Upper front shell of an indoor cargo cart that follows a hand-held line. Datum: ground under the middle, x forward, z up, mm.
- Bumper below: top at z 162, outline 606 wide, front at x 445, crowned R1,000, corners R105.
- Side covers begin at x 201.5. Wheel flares: R144 about x 202, z 94.
- Deck plate: underside z 250, edge 50 inside the outline, with a mat on it up to z 256. M4 screws from above at (368.5, ±170), (382, ±60), (300, ±242).
- Rack post Ø20 at (380, 0); the cover must come off forward past it.
- The line's guide swings across y ±140 at z 169 to 184, under a Ø6 rod at z 191.5 with legs at y ±186. A scanner looks out just above z 162.
- Two sensor tubes, Ø22, at y ±190, z 227.
- Takes bumps; 200 a year.

The shell wraps a crowned end with rounded corners, which bent sheet can't follow. I vacuum form it in 3 mm ABS over a single plug. The shoulder leans inward all the way up, so the shell lifts off.

At the top the shell forms a rim at z 256 and then drops to a ledge at z 250. The ledge lies under the deck, and the rim ends flush with the mat and hides its edge. Six 5.5 mm holes in the ledge take heat-set M4 inserts, so the screws go in from above.

One opening, 394 mm wide and up to z 195, serves guide, rod and scanner. It runs down to the lower edge, so the bumper closes it. Round holes fit the sensor tubes with 0.1 mm for adhesive.

The sides are cut back to a radius of 145.5 round the flares. A notch in the ledge, open inward, lets the cover slide off past the post.

CAD program (build123d, mm):

```python
"""Front cover."""

import functools
import math
from build123d import *

HALF_L, HALF_W, CORNER_R, CROWN_R = 445, 303, 105, 1000
BELT_Z = 162
DECK_Z = 256
WALL, SEAM = 3, 1
CORNER_Y = HALF_W - CORNER_R
CROWN_ANGLE = math.asin(CORNER_Y / (CROWN_R - CORNER_R))
CORNER_X = HALF_L - CROWN_R + (CROWN_R - CORNER_R) * math.cos(CROWN_ANGLE)
COVER_Z = BELT_Z + SEAM
SHOULDER = ((2, 150), (15, 210), (37, DECK_Z))  # inset and height of three points of its arc
RIM_INSET, RIM_R, LEDGE_INSET, FLANGE_INSET, LEDGE_Z = 47, 4, 49, 72, 250
AXLE_X = 202
ARCH_Z = 94
FLARE_R = 144
FLARE_GAP = 1.5
SLOT_Y, SLOT_Z = 197, 195
SONAR_Y = 190
SONAR_Z = 227
SLEEVE_D = 22
GLUE = 0.1
INSERT_HOLE = 5.5
COVER_SCREW_INSET = 61
END_SCREW_Y = (-170, -60, 60, 170)
END_SCREW_X = 300
PIPE_D = 20
POST_X = 380
BOTH = (-1, 1)


def crown_x(y, inset):
    """How far forward the crowned end lies at y."""
    return HALF_L - CROWN_R + math.sqrt((CROWN_R - inset) ** 2 - y**2)


END_SCREWS = [(crown_x(y, COVER_SCREW_INSET), y) for y in END_SCREW_Y] + [(END_SCREW_X, s * (HALF_W - COVER_SCREW_INSET)) for s in BOTH]


def end_line(x0):
    """The belt line round one end, from x0 on the right side to x0 on the left."""
    x, y = CORNER_X + CORNER_R * math.cos(CROWN_ANGLE), CORNER_Y + CORNER_R * math.sin(CROWN_ANGLE)
    with BuildLine(mode=Mode.PRIVATE) as line:
        Line((x0, -HALF_W), (CORNER_X, -HALF_W))
        RadiusArc((CORNER_X, -HALF_W), (x, -y), -CORNER_R)
        ThreePointArc((x, -y), (HALF_L, 0), (x, y))
        RadiusArc((x, y), (CORNER_X, HALF_W), -CORNER_R)
        Line((CORNER_X, HALF_W), (x0, HALF_W))
    return line.wire()


def flank(x):
    """The plane across the right side at x, whose coordinates are inset and height."""
    return Plane(origin=(x, -HALF_W, 0), x_dir=(0, 1, 0), z_dir=(1, 0, 0))


@functools.cache
def shoulder_section(depth=0):
    """All that lies inside the upper covers' face, or depth further in: shoulder, rim and the deck's ledge."""
    with BuildSketch(mode=Mode.PRIVATE) as section:
        with BuildLine():
            ThreePointArc(*SHOULDER)
            Polyline(SHOULDER[2], (RIM_INSET, DECK_Z), (LEDGE_INSET, LEDGE_Z), (CORNER_R - 5, LEDGE_Z), (CORNER_R - 5, SHOULDER[0][1]), SHOULDER[0])
        make_face()
        fillet(section.vertices().group_by(Axis.Y)[-1], RIM_R)
        if depth:
            offset(amount=-depth)
    return section.sketch


def wall_section(section, inset, low, high, outer=0, inner=WALL):
    """The part of a section's wall that lies between two heights and outside an inset."""
    with BuildSketch(mode=Mode.PRIVATE) as wall:
        add(section(outer))
        add(section(inner), mode=Mode.SUBTRACT)
        with Locations((-5, low)):
            Rectangle(inset + 5, high - low, align=Align.MIN, mode=Mode.INTERSECT)
    return wall.sketch


def cover_section():
    return wall_section(shoulder_section, FLANGE_INSET, COVER_Z, DECK_Z + 1)


def arch_cut(radius):
    """The room of a wheel arch, through the whole width."""
    with BuildPart(mode=Mode.PRIVATE) as cut:
        with Locations((AXLE_X, 0, ARCH_Z)):
            Cylinder(radius, 2 * HALF_W + 20, rotation=(90, 0, 0))
    return cut.part


def post_notch():
    """Open inward, so that an end cover slides off past its post."""
    with BuildSketch(mode=Mode.PRIVATE) as notch:
        with Locations((POST_X - PIPE_D / 2, 0)):
            SlotCenterToCenter(PIPE_D, PIPE_D + 4)
    return notch.sketch


with BuildPart() as cover:
    sweep(flank(AXLE_X + SEAM / 2) * cover_section(), end_line(AXLE_X + SEAM / 2))
    add(arch_cut(FLARE_R + FLARE_GAP), mode=Mode.SUBTRACT)
    with BuildSketch(Plane.YZ.offset(HALF_L)) as face:
        with Locations((0, SLOT_Z)):
            RectangleRounded(2 * SLOT_Y, 2 * (SLOT_Z - BELT_Z), 5.5, align=(Align.CENTER, Align.MAX))
        with Locations([(s * SONAR_Y, SONAR_Z) for s in BOTH]):
            Circle(SLEEVE_D / 2 + GLUE)
    extrude(amount=-FLANGE_INSET, mode=Mode.SUBTRACT)
    extrude(Plane.XY.offset(LEDGE_Z) * post_notch(), WALL + 0.5, both=True, mode=Mode.SUBTRACT)
    with Locations([(x, y, LEDGE_Z) for x, y in END_SCREWS]):
        Cylinder(INSERT_HOLE / 2, 2 * WALL + 1, mode=Mode.SUBTRACT)

result = cover.part
```
